- Turns a loaded deck. It hangs under the deck's round steel plate and goes round the outer ring of the deck's bearing.
- Datum: the deck's axis and the plate's underside, measured downward.
- Bearing ring: 210 mm outside, reaching 25 mm down.
- Pinion: 26 teeth, module 2, 20 degrees, its axis 156 mm away, its teeth from 7 to 24.5 mm down.
- Torque on the deck: 135 N m rated, 220 at peak, both ways, at 10 rpm.
- Deck screws of M6 end level with the plate's underside, two of them 128 mm from the axis.
- A switch finds home by an M6 screw head hanging 116 mm from the axis.
- A guard's wall is 138.5 mm from the axis, its floor 27.5 mm down. Greased. 120 a year.

The centre distance fixes the teeth: 156 = 2 x (z + 26) / 2, so z = 130 and the tip diameter is 264 mm. That leaves 27 mm of ring outside the bearing. The bore fits the bearing's outside, which centres the gear without more parts.

The gear is 20 mm deep and meshes with the pinion over 13. At peak, 220 / 0.130 = 1.7 kN on 13 mm of module 2 bends the tooth with about 145 MPa, which 42CrMo4 bears without hardening. The ring is turned from a rolled blank and hobbed on its bore, each tooth thinned by 0.1 mm for backlash.

Six M6 threads and two 6 mm dowels lie on a 232 mm circle, midway between bore and tooth roots. One more thread on it holds the home screw. Outside a 246 mm land the top is cut back by 1 mm, so the deck screws' tips can't touch the teeth.

The part in build123d (millimetres):

```python
"""Ring gear. z runs up from its lower face; the plate's underside is at z = 20."""

import math
from build123d import *

def polar(radius, angle):
    return radius * math.cos(math.radians(angle)), radius * math.sin(math.radians(angle))


def bolt_circle(d, count, first=0, centre=(0, 0)):
    return [(centre[0] + x, centre[1] + y) for x, y in (polar(d / 2, first + 360 * k / count) for k in range(count))]


LEAD_IN = 0.5
DOWEL_TIGHT = 5.97
RING_D = 210
MODULE = 2
GEAR_TEETH = 130
GEAR_W = 20
BACKLASH = 0.1
GEAR_CIRCLE, GEAR_LAND, GEAR_RELIEF = 232, 246, 1  # outside its land the gear stands clear of the deck screws' tips
GEAR_SCREWS, GEAR_DOWELS, HOME = bolt_circle(GEAR_CIRCLE, 6), bolt_circle(GEAR_CIRCLE, 2, 30), polar(GEAR_CIRCLE / 2, 163)


def bores(*rows, start=LEAD_IN, end=LEAD_IN):
    """The inside of a ring from rows (diameter, from, to), with a lead-in at each mouth."""
    points = [(d / 2, z) for d, z0, z1 in rows for z in (z0, z1)]
    (r0, z0), (r1, z1) = points[0], points[-1]
    return [(r0 + start, z0), (r0, z0 + start), *points[1:-1], (r1, z1 - end), (r1 + end, z1)]


SLIP = 0.02  # added to the bore
GEAR_IN = bores((RING_D + SLIP, 0, GEAR_W), start=1)
UP = (Align.CENTER, Align.CENTER, Align.MIN)


def rod(d, z0, z1, places=((0, 0),), mode=Mode.ADD):
    with Locations(*((x, y, z0) for x, y in places)):
        Cylinder(d / 2, z1 - z0, align=UP, mode=mode)


def holes(d, z0, z1, places=((0, 0),)):
    rod(d, z0, z1, places, Mode.SUBTRACT)


def outline(points, radius=0):
    """A polygon; radius is one for all corners, or one for each."""
    radii = radius if isinstance(radius, list) else [radius] * len(points)
    with BuildSketch(mode=Mode.PRIVATE) as sketch:
        turning = sum(a[0] * b[1] - a[1] * b[0] for a, b in zip(points, [*points[1:], points[0]]))
        Polygon(*(points if turning > 0 else points[::-1]), align=None)
        for (x, y), r in zip(points, radii):
            if r:
                fillet(sketch.vertices().sort_by_distance((x, y, 0))[0], r)
    return sketch.sketch


def turned(outside, inside=None, mode=Mode.ADD):
    inside = inside or [(0, outside[0][1]), (0, outside[-1][1])]
    revolve(Plane.XZ * outline([*outside, *inside[::-1]]), Axis.Z, mode=mode)


def involute(teeth):
    """Outline of a 20 degree spur gear with a tooth on +x."""
    pitch_r, pressure = MODULE * teeth / 2, math.radians(20)
    base, root, tip = pitch_r * math.cos(pressure), pitch_r - 1.25 * MODULE, pitch_r + MODULE

    def half(r):
        roll = math.acos(min(base / r, 1))
        return math.degrees((math.pi * MODULE - 2 * BACKLASH) / (4 * pitch_r) + math.tan(pressure) - pressure - math.tan(roll) + roll)

    start, blend = root + 0.35 * MODULE, math.degrees(0.35 * MODULE / root)
    flank = [(root, half(start) + blend), (root + 0.1 * MODULE, half(start) + 0.33 * blend), (start, half(start)), (pitch_r, half(pitch_r)), (tip, half(tip))]
    arcs, step = [], 360 / teeth
    for k in range(teeth):
        rising, falling = ([polar(r, k * step + side * a) for r, a in flank[::-side]] for side in (-1, 1))
        arcs += [rising[:3], rising[2:], [rising[-1], polar(tip, k * step), falling[0]], falling[:3], falling[2:],
                 [falling[-1], polar(root, (k + 0.5) * step), polar(root, (k + 1) * step - flank[0][1])]]
    return Face(Wire([Edge.make_three_point_arc(*arc) for arc in arcs]))


with BuildPart() as part:
    extrude(involute(GEAR_TEETH), GEAR_W - GEAR_RELIEF, dir=(0, 0, 1))
    rod(GEAR_LAND, 0, GEAR_W)
    turned(GEAR_IN, mode=Mode.SUBTRACT)
    holes(6, 0, GEAR_W, [*GEAR_SCREWS, HOME])
    holes(DOWEL_TIGHT, 0, GEAR_W, GEAR_DOWELS)

result = part.part
```
